Please design the mount for a steering servo that stands upright between two steel bulkheads with its shaft pointing down. Take the shaft's axis and the servo's mounting face as datums.

- The bulkheads' inner faces are 40 mm to either side of the axis. The mount is welded to both.
- The servo has a 60 mm flange, a spigot 40 mm in diameter and 3 mm long, and four M5 threads, 10 mm deep, on a 52 mm circle, at 45° to the bulkheads.
- A steering crank turns below; its top is 13 mm under the mounting face.
- Along the bulkheads there is room for 45 mm each way from the axis.

The servo peaks at 40 N·m, and the crank pulls sideways on the shaft with up to 1,100 N if a wheel jams at full lock. Road spray reaches the mount. Quantity: 240 a year.

This is a flat bridge between two plates, so I cut it by laser from S235, which welds to the bulkheads. Bare, it would rust in the spray, so it is painted together with them after welding. It is 80 mm long to fill the gap, and 72 mm wide, which leaves 6 mm beyond the servo's flange on each side.

The crank limits the thickness. There are 13 mm under the servo's face, and an M5 cap screw's head takes 5. A 5 mm plate leaves 3 mm between the heads and the crank, and it covers the 3 mm spigot fully.

The central hole is 40.4 mm, so the spigot centres the servo within 0.2 mm and still enters after welding. Four 5.5 mm holes lie on the 52 mm circle. At 40 N·m each screw carries 40 / (4 × 0.026) = 385 N across the joint, and the crank's pull adds up to 275. An M5 screw takes that easily.

The part in FreeCAD (millimetres):

```python
"""Servo plate. The shaft's axis is z; the underside lies on z = 0 and the servo's mounting face on z = 5. x runs from bulkhead to bulkhead."""

import math
import FreeCAD as App
import Part
from FreeCAD import Vector

CLEAR = {3: 3.4, 4: 4.5, 5: 5.5, 6: 6.6, 8: 9}  # ISO 273 medium
BULKHEAD_GAP = 80
SERVO = 60
SERVO_SPIGOT = 40
SERVO_PCD = 52
SERVO_PLATE_T = 5


def circle_of(d, count, start=0):
    return [(d / 2 * math.cos(a), d / 2 * math.sin(a)) for a in (math.radians(start + 360 * k / count) for k in range(count))]


def make_servo_plate():
    width = SERVO + 12
    plate = Part.makeBox(BULKHEAD_GAP, width, SERVO_PLATE_T, Vector(-BULKHEAD_GAP / 2, -width / 2, 0))
    holes = [Part.makeCylinder(SERVO_SPIGOT / 2 + 0.2, SERVO_PLATE_T)]
    for x, y in circle_of(SERVO_PCD, 4, 45):
        holes.append(Part.makeCylinder(CLEAR[5] / 2, SERVO_PLATE_T, Vector(x, y, 0)))
    return plate.cut(holes)


result = make_servo_plate()
Part.show(result)
```
